- Job: carry 19 N m at worst, either way, at 1,000 rpm, from a robot's centre gearbox to an axle.
- At each end is a hardened cup, bore 15.1, outside 21. The cups' floors face each other 264.6 apart.
- Each cup is 20 deep, with two opposite slots 4.1 wide that start 3 above its floor and run out to the mouth. They take the torque from a 4 × 20 hardened dowel, which nothing else keeps in place.
- The axle may be bolted up to 2 mm nearer or farther, and slightly askew.
- 204 from the centre gearbox's cup floor, the shaft passes a rubber grommet of 15.1 bore, which keeps splash out.
- A battery shelf lies 18 above the axis.
- Number needed: 400 a year.

The shaft has to rock in both cups and slide a little, so each end is a ball with a cross pin. The balls are 15 mm, to suit the bores, and I make the whole shaft from 15 mm bright bar. The middle then needs no turning, and its smooth skin runs in the grommet.

The ball centres are 246.6 mm apart, and the tips are faced flat 7 mm beyond them. That makes 260.6 mm overall, which leaves 2 mm of float each way.

Behind each ball a neck of 8 mm, blended into the ball with a 2 mm radius, lets the shaft tilt without touching the cup's mouth. It is the weakest plain section: 16 × 19,000 / (π × 8³) = 189 MPa, which is modest for 42CrMo4.

The pin holes are reamed to 3.99 mm in a jig, both in one plane. A dowel pressed in holds by its own interference. Zinc plating keeps off rust.

The part in CadQuery (millimetres):

```python
"""Prop shaft."""

import math
import cadquery as cq

WHEELBASE = 740
AXLE_Y = WHEELBASE / 2
PIN_PRESS_STEEL = 0.01
DIFF_HUB_END = 32.5
THRUST_WASHER = (18, 1)
DISC_FITTED = 0.95
CUP_S = DIFF_HUB_END + THRUST_WASHER[1] + 2 * DISC_FITTED
CUP_FLOOR = 6
BALL_D, BALL_NECK, BALL_TIP = 15, 8, 7
NECK_L = 20
NECK_FILLET = 2
DRIVE_PIN_D = 4
PINION_CUP_Y = 58
PROP_FLOAT = 2                                   # end float of a prop shaft each way, for where its axle comes to be bolted
PROP_BALL = CUP_FLOOR + BALL_TIP + PROP_FLOAT
PROP_L = AXLE_Y - PINION_CUP_Y - CUP_S - 2 * PROP_BALL


def ball_shaft(length, diameter):
    """A shaft with a ball at z = 0 and at z = length."""
    r, neck = BALL_D / 2, BALL_NECK / 2
    tip = math.sqrt(r**2 - BALL_TIP**2)
    neck_start = math.sqrt((r + NECK_FILLET) ** 2 - (neck + NECK_FILLET) ** 2)
    angle = math.atan2(neck_start, neck + NECK_FILLET)
    touch_x, touch_z = r * math.cos(angle), r * math.sin(angle)
    mid_x = neck + NECK_FILLET - NECK_FILLET * math.cos(angle / 2)
    mid_z = neck_start - NECK_FILLET * math.sin(angle / 2)
    shoulder = NECK_L + diameter / 2 - neck
    return (
        cq.Workplane("XZ")
        .moveTo(0, -BALL_TIP)
        .lineTo(tip, -BALL_TIP)
        .threePointArc((r, 0), (touch_x, touch_z))
        .threePointArc((mid_x, mid_z), (neck, neck_start))
        .lineTo(neck, NECK_L)
        .lineTo(diameter / 2, shoulder)
        .lineTo(diameter / 2, length - shoulder)
        .lineTo(neck, length - NECK_L)
        .lineTo(neck, length - neck_start)
        .threePointArc((mid_x, length - mid_z), (touch_x, length - touch_z))
        .threePointArc((r, length), (tip, length + BALL_TIP))
        .lineTo(0, length + BALL_TIP)
        .close()
        .revolve(360, (0, 0, 0), (0, 1, 0))
    )


prop_holes = (
    cq.Workplane("YZ")
    .pushPoints([(0, 0), (0, PROP_L)])
    .circle((DRIVE_PIN_D - PIN_PRESS_STEEL) / 2)
    .extrude(BALL_D / 2, both=True)
)

result = ball_shaft(PROP_L, BALL_D).cut(prop_holes)
```
